The lid of a robot's cocktail shaker swings on a lever, and this part carries the lever's pin on top of an upright. Datum: tool flange face x = 0, flange axis z = 0.
- Pin: 5 mm, along y, at x = 113, z = 120.
- Upright: 26 wide, from x = 113 to 121, ending at z = 106. M4 threads in both sides at x = 117, z = 100.5.
- Lever: 10 thick, swings 90°. With the lid open, its rear leg hangs down behind the hinge, with its front at x = 108.
- Cylinder: 18.3 wide, pinned to the end of that leg. It reaches forward to x = 110 with the lid open (x = 112 below z = 93), and to x = 106.5 behind the pin with the lid shut.
- Load: the pin pulls upward with 155 N while the lid is shut.
- Rinsed with water and spirits.
- Thirty a year.

Two slots do the work. The lower one, 26.1 mm wide, straddles the upright's end; the upper one, 10.2 mm wide, guides the lever. A 5 mm web between them sits on the upright. The block is profiled from 6061-T6, slotted from below and above, then painted with the slots and holes masked. The upright has only 0.05 mm of play a side, about one coat of paint, so its own sides must stay bare in the slot too.

It is 40 mm wide, so the pin is carried over almost 15 mm on each side of the lever. At 155 N that is about 1 MPa in the holes, which will hardly wear. The pull is upward, off the upright, so the two cross screws carry it. It acts 4 mm behind them and tips the web onto the upright's front edge, 4 mm ahead of them. That doubles their load to 155 N each, which is still little for an M4.

The ears reach back to x = 107 to surround the pin. Below them the back steps forward to x = 112. Without that step the lever's rear leg and the cylinder's end would strike the web before the lid was fully open.

The part in CadQuery (millimetres):

```python
"""Hinge block."""

import cadquery as cq

CLEAR = {3: 3.4, 4: 4.5, 5: 5.5, 6: 6.6, 8: 9, 10: 11}
BEAM_HALF = 13
SPINE = (113, 121)
LEVER_T = 10
HINGE_HALF, HINGE_X, HINGE_Z, HINGE_EAR = 20, (112, 123), (95, 126), 6  # the hinge block; its ears stand so far behind the fulcrum
SPINE_TOP = 106
HINGE_WEB = 5
HINGE_SCREW = 100.5
FULCRUM = (113, 120)
PIN_D = 5


def across(corners, half):
    """A side view through corners (x, z, radius), drawn out to half on both sides."""
    body = cq.Workplane("XZ").polyline([c[:2] for c in corners]).close().extrude(half, both=True)
    for x, z, radius in corners:
        body = body.edges(cq.selectors.NearestToPointSelector((x, 0, z))).fillet(radius)
    return body


def drill(point, d):
    """A rod along y through the whole block, over the point (x, z) of its side view."""
    return cq.Workplane("XZ").moveTo(*point).circle(d / 2).extrude(HINGE_HALF + 1, both=True)


def slot(half, low, high):
    """A slot along x, from low to high."""
    return cq.Workplane("XY", origin=(HINGE_X[0] - 20, 0, low)).box(
        HINGE_X[1] - HINGE_X[0] + 30, 2 * half, high - low, centered=(False, True, False)
    )


HINGE_BOLTS = (sum(SPINE) / 2, HINGE_SCREW)

(back, front), (low, top), ear = HINGE_X, HINGE_Z, FULCRUM[0] - HINGE_EAR
hinge = (
    across(
        [(back, low, 1), (front, low, 1), (front, top, 6), (ear, top, 5), (ear, FULCRUM[1] - 4, 5), (back, FULCRUM[1] - 10, 6)],
        HINGE_HALF,
    )
    # Seen along x: for the spine below, and for the lever above.
    .cut(slot(BEAM_HALF + 0.05, low - 9, SPINE_TOP))
    .cut(slot(LEVER_T / 2 + 0.1, SPINE_TOP + HINGE_WEB, top + 9))
    .cut(drill(FULCRUM, PIN_D))
    .cut(drill(HINGE_BOLTS, CLEAR[4]))
)

result = hinge
```
